A gloved hand turns a valve with this part: 15 N m for at most 120 N, and 200 N at its end mustn't break it. Heights are from the top flange's face, distances from the stem's axis: the stem is a 10.93 mm square from -2.5 to 29 mm, with a shoulder below; a notched plate, 92 mm across and 8 high with a 22 mm hole, has stop ribs 3 to 8 mm high, 3.5 mm beside the axis at either end of the 90 degree stroke. Its two M8 bolt heads stand 10.3 mm high, 35 mm out and 45 degrees beyond either end of the arm's stroke. A latch trigger, 13.4 mm wide at its foot, swings 18 degrees on a 4 mm pin 82 mm out and 37.5 up; its post, 9.8 mm wide at 50.5 mm out, brings up to 1.05 kN sideways, and its 9 mm spring stands 101 mm out, 27.5 to 59 high. A padlock through this part must keep the trigger from being squeezed, by blocking its blade, whose top is 44 mm high at 117 mm out. Limits: 210 mm out, 84 high; 10,000 a year, outdoors.

Die-cast aluminium A380 keeps a hollow lever light. It is open below, with walls of about 3 mm, so a two-part die makes it, and the trigger and spring fit inside.

At 186 mm long, with the hand at about 150 mm, 15 N m takes 100 N. The arm rises to 62 mm so that fingers fit underneath.

The square socket is cast undersize and broached to 11 mm, since draft would spoil its fit. It stands on the stem's shoulder, and an M6 screw from the side takes up the play. A round cover shields the notches, with a mark for the scale at its back. Under it, a lug on a thick pad meets the stop ribs.

Inside, a 4.5 mm cross wall is slotted to hold the trigger's post with 0.4 mm of play on each side, so the pin is spared most of the side load. A rib at 150 mm ends the squeeze. Cross holes are drilled.

The part in CadQuery (millimetres):

```python
"""Lever."""

from math import cos, radians, sin, tan
import cadquery as cq

PIN_D = 4
DRAFT = 2
CAST_R = 3
EDGE_R = 2.5
SQUARE = 11
SQUARE_FROM = -2.5
PLATE_D, PLATE_T = 92, 8
TICK_W, TICK_DEPTH = 1, 0.5
STOP_AT, STOP_L, STOP_W, STOP_Z = 32, 11, 7, 4.5  # the lever's stop lug
BRACE_L = 26  # the pad that braces it
OVERTRAVEL = 0.3  # degrees from an end notch to its stop: within the trigger's play in the notch, so that it always drops in
WALL, POCKET_DRAFT = 3, 5
COVER_Z, COVER_TOP, COVER_R = 8.5, 15.5, 4
LEVER_W, LEVER_L = 26, 186
BOSS_BACK, BOSS_TOP, BOSS_LEAN, BOSS_R = 16, 33, 4, 8
RISE_FROM, RISE_TO, GRIP_TOP, GRIP_R, GRIP_LEAN = 10, 96, 62, 8, 4
BELLY_FROM, BELLY_ANGLE, BELLY_R, GRIP_Z = 41, 25, 110, 44.5
BADGE_FROM, BADGE_TO, BADGE_W, BADGE_H = 53, 68, 10, 0.8
SOCKET_BLOCK = 16  # round the stem's square
SQUARE_PILOT = SQUARE + 0.2  # before broaching
CLAMP_D = 6
CLAMP_Z = 25.5
PIVOT = (82, 37.5)
LOCK_HOLE, LOCK_D = (116, 48), 8
GUIDE_X, STOP_RIB_X = 63, 150  # ribs in the lever's channel
FORK_X, FORK_T = 50.5, 4.5  # a slotted cross wall in it
TRIGGER_W = 13.4
FORK_PLAY, GUIDE_PLAY = 0.4, 0.7  # on each side, before coating
TRIGGER_SWING = 18
POST_W = 10.5
POST_TOP = 19
TRIGGER_CHEEK = (57.5, 27, 5)
TRIGGER_NECK = (125, 32.5, 10)
TRIGGER_TIP = (179, 18, 3)
SPRING_X = 101
PEG_D, PEG_H = 5.6, 3
LEAN = tan(radians(DRAFT))
RIM = PLATE_D / 2


def outline(corners):
    """A sketch from corners (u, v) or (u, v, radius)."""
    sketch = cq.Sketch().face(cq.Wire.makePolygon([cq.Vector(c[0], c[1], 0) for c in corners], close=True))
    for u, v, radius in (c for c in corners if len(c) == 3):
        sketch = sketch.vertices(cq.selectors.NearestToPointSelector((u, v, 0))).fillet(radius).reset()
    return sketch


def rounded(length, width, radius):
    """A rectangle with rounded corners."""
    return cq.Sketch().rect(length, width).vertices().fillet(radius).reset()


def both_sides(corners):
    """The corners and their mirror images across u = 0."""
    return corners + [(-c[0], *c[1:]) for c in reversed(corners) if c[0]]


def seams(body, *parts):
    """The edges of a body along which the surfaces of its parts meet."""
    old = cq.Compound.makeCompound([e for part in parts for e in part.edges().vals()])
    return body.edges().filter(lambda e: cq.Vertex.makeVertex(*e.positionAt(0.5).toTuple()).distance(old) > 1e-4)


def tick():
    """The section of a scale mark, from its root outward."""
    return outline([(0, -TICK_W / 4), (4 * TICK_DEPTH, -TICK_W), (4 * TICK_DEPTH, TICK_W), (0, TICK_W / 4)])


def lever_half(z):
    """Half the lever's width at a height; it narrows upward by the draft."""
    return LEVER_W / 2 - (z - COVER_Z) * LEAN


def trigger_half(z):
    """Half the trigger's width at a height; it widens upward by the draft."""
    return TRIGGER_W / 2 + z * LEAN


def post_half(z):
    """Half the width of the trigger's post at a height."""
    return POST_W / 2 - z * LEAN


def swung(point):
    """Where a point (x, z) of the trigger lies when it is squeezed."""
    x, z, turn = point[0] - PIVOT[0], point[1] - PIVOT[1], radians(TRIGGER_SWING)
    return PIVOT[0] + x * cos(turn) - z * sin(turn), PIVOT[1] + x * sin(turn) + z * cos(turn)


def make_arm(rows, bottom, wall=0):
    """A loft through round-backed sections (x, top, corner radius), less a wall."""
    sections = [
        outline(both_sides([(lever_half(bottom) - wall, bottom), (lever_half(top) - wall, top, radius)])).moved(cq.Location(cq.Vector(0, 0, x)))
        for x, top, radius in rows
    ]
    return cq.Workplane("YZ").placeSketch(*sections).loft(ruled=True)


def belly():
    """All that lies under the lever's lower edge, seen from the side."""
    knee, far = BELLY_FROM + (GRIP_Z - COVER_Z) / tan(radians(BELLY_ANGLE)), 2 * LEVER_L
    return outline([(-far, -far), (far, -far), (far, GRIP_Z), (knee, GRIP_Z, BELLY_R), (BELLY_FROM, COVER_Z), (-far, COVER_Z)])


def make_channel():
    """The hollow under the lever's arm, with its ribs and the spring's peg."""
    roof, end = GRIP_TOP - WALL, LEVER_L - WALL
    (x0, z0), (x1, z1) = swung(TRIGGER_NECK), swung(TRIGGER_TIP)
    stop = z0 + (z1 - z0) * (STOP_RIB_X + WALL / 2 - x0) / (x1 - x0)
    back, tip = BOSS_LEAN / (BOSS_TOP - COVER_Z), GRIP_LEAN / (GRIP_TOP - GRIP_Z)
    side = outline([(WALL - BOSS_BACK, COVER_Z), (end + tip * (GRIP_Z - COVER_Z), COVER_Z), (end - GRIP_LEAN, GRIP_TOP), (WALL - BOSS_BACK + back * (GRIP_TOP - COVER_Z), GRIP_TOP)])
    channel = make_arm(
        [(-BOSS_BACK, BOSS_TOP - 3 * WALL, WALL), (RISE_FROM, BOSS_TOP - WALL, WALL), (RISE_TO, roof, WALL), (end + WALL, roof, WALL)], 0, WALL
    ).intersect(cq.Workplane("XZ").placeSketch(side).extrude(LEVER_W, both=True))

    # Cross walls: the socket's block, the fork for the trigger's post, and the trigger's stop
    for x, thickness, low in ((0, SOCKET_BLOCK, COVER_TOP - WALL), (FORK_X, FORK_T, COVER_Z + 1), (STOP_RIB_X, WALL, stop)):
        rib = cq.Workplane("XY", origin=(x, 0, low)).rect(thickness, 2 * LEVER_W).extrude(GRIP_TOP - low, taper=-DRAFT)
        channel = seams(channel.cut(rib), channel, rib).fillet(0.8)
    slot = outline(both_sides([(post_half(COVER_Z) + FORK_PLAY, COVER_Z), (post_half(POST_TOP + 2) + FORK_PLAY, POST_TOP + 2, 2.5)]))
    channel = channel.union(cq.Workplane("YZ", origin=(FORK_X, 0, 0)).placeSketch(slot).extrude(FORK_T, both=True))

    # Cheeks that lead the post into the fork
    gap = trigger_half(TRIGGER_CHEEK[1]) + GUIDE_PLAY + (TRIGGER_CHEEK[1] - COVER_Z) * LEAN
    for y in (gap + WALL, -gap - WALL):
        cheek = cq.Workplane("XY", origin=(GUIDE_X, y, COVER_Z)).placeSketch(rounded(2 * WALL, 2 * WALL, 1))
        channel = channel.cut(cheek.extrude(GRIP_TOP, taper=-DRAFT))
    peg = cq.Solid.makeCone(PEG_D / 2 - 0.3, PEG_D / 2 + 0.3, 2 * PEG_H, cq.Vector(SPRING_X, 0, roof - PEG_H), cq.Vector(0, 0, 1))
    return channel.cut(peg)


def make_lever_casting():
    """The lever as it leaves the die, parted along its lower edge, but without the socket's undersize hole."""
    slope = (GRIP_TOP - BOSS_TOP) / (RISE_TO - RISE_FROM)

    # Boss, arm and grip
    sections = []
    for z, back in ((COVER_Z, -BOSS_BACK), (BOSS_TOP, BOSS_LEAN - BOSS_BACK)):
        w = lever_half(z)
        section = outline([(back, -w, BOSS_R), (RISE_FROM, -w), (RISE_FROM, w), (back, w, BOSS_R)])
        sections.append(section.moved(cq.Location(cq.Vector(0, 0, z))))
    lever = cq.Workplane("XY").placeSketch(*sections).loft()
    lever = lever.faces(">Z").edges("not >X").fillet(EDGE_R)
    lever = lever.union(make_arm([(RISE_FROM, BOSS_TOP, EDGE_R), (RISE_TO, GRIP_TOP, GRIP_R), (LEVER_L + WALL, GRIP_TOP, GRIP_R)], COVER_Z))
    grip_end = cq.Plane(origin=(LEVER_L, 0, GRIP_Z), xDir=(0, 1, 0), normal=(GRIP_TOP - GRIP_Z, 0, GRIP_LEAN))
    lever = lever.cut(cq.Workplane(grip_end).rect(PLATE_D, PLATE_D).extrude(LEVER_W))

    # Cover over the notch plate, with the mark that reads against its scale
    cover = (
        cq.Workplane("XZ")
        .placeSketch(outline([(0, COVER_Z), (RIM, COVER_Z), (RIM - (COVER_TOP - COVER_Z) * LEAN, COVER_TOP, COVER_R), (0, COVER_TOP)]))
        .revolve(360, (0, 0, 0), (0, 1, 0))
    )
    lever = seams(lever.union(cover), lever, cover).filter(lambda e: COVER_Z + 1 <= e.Center().z <= BOSS_TOP).fillet(1.5)
    mark = cq.Plane(origin=(-(RIM - PLATE_T * LEAN - TICK_DEPTH), 0, COVER_Z + 1), xDir=(-1, 0, 0), normal=(0, 0, 1))
    lever = lever.cut(cq.Workplane(mark).placeSketch(tick()).extrude(PLATE_T))

    # Raised field on the arm's back
    middle = (BADGE_FROM + BADGE_TO) / 2
    field = cq.Plane(origin=(middle, 0, BOSS_TOP + (middle - RISE_FROM) * slope - 1), xDir=(1, 0, slope), normal=(-slope, 0, 1))
    lever = lever.union(
        cq.Workplane(field).placeSketch(rounded(BADGE_TO - BADGE_FROM + 2, BADGE_W + 2, CAST_R)).extrude(BADGE_H + 1, taper=30)
    )
    lever = lever.cut(cq.Workplane("XZ").placeSketch(belly()).extrude(PLATE_D, both=True))

    # Hollow underside, and the socket that stands on the stem's shoulder
    ceiling = COVER_TOP - WALL
    hollow = (
        cq.Workplane("XZ")
        .placeSketch(outline([(0, 0), (RIM - WALL + 1, 0), (RIM - WALL, ceiling, 1.5), (0, ceiling)]))
        .revolve(360, (0, 0, 0), (0, 1, 0))
    )
    lever = lever.cut(hollow).cut(make_channel())
    below = cq.Plane(origin=(0, 0, ceiling), xDir=(1, 0, 0), normal=(0, 0, -1))
    lever = lever.union(
        cq.Workplane(below).placeSketch(rounded(SOCKET_BLOCK, SOCKET_BLOCK, WALL)).extrude(ceiling - SQUARE_FROM, taper=DRAFT)
    )

    # Stop lug on its pad
    pad = cq.Workplane("XY", origin=(-STOP_AT, 0, COVER_Z + 1)).slot2D(BRACE_L, STOP_L + 4, 90).extrude(ceiling - COVER_Z, taper=-POCKET_DRAFT)
    lever = seams(lever.union(pad), lever, pad).fillet(1)
    play = (STOP_AT + STOP_L / 2 - 1) * tan(radians(OVERTRAVEL))
    lug = (
        cq.Workplane("XY", origin=(-STOP_AT, 0, STOP_Z))
        .placeSketch(rounded(STOP_L, STOP_W - 2 * play - 2 * (PLATE_T - STOP_Z) * tan(radians(POCKET_DRAFT)), 1))
        .extrude(ceiling - STOP_Z, taper=-POCKET_DRAFT)
    )
    return seams(lever.union(lug), lever, lug).fillet(0.8)


lever = (
    make_lever_casting()
    .cut(cq.Workplane("XY", origin=(0, 0, SQUARE_FROM)).rect(SQUARE, SQUARE).extrude(BOSS_TOP - SQUARE_FROM))
    .cut(cq.Workplane("XY", origin=(0, 0, SQUARE_FROM)).circle(SQUARE_PILOT / 2).extrude(BOSS_TOP - SQUARE_FROM))
    .cut(cq.Workplane("XZ", origin=(0, 0, CLAMP_Z)).circle(CLAMP_D / 2).extrude(LEVER_W))
)
for (x, z), d in ((PIVOT, PIN_D), (LOCK_HOLE, LOCK_D)):
    lever = lever.cut(cq.Workplane("XZ", origin=(x, 0, z)).circle(d / 2).extrude(LEVER_W, both=True))

result = lever
```
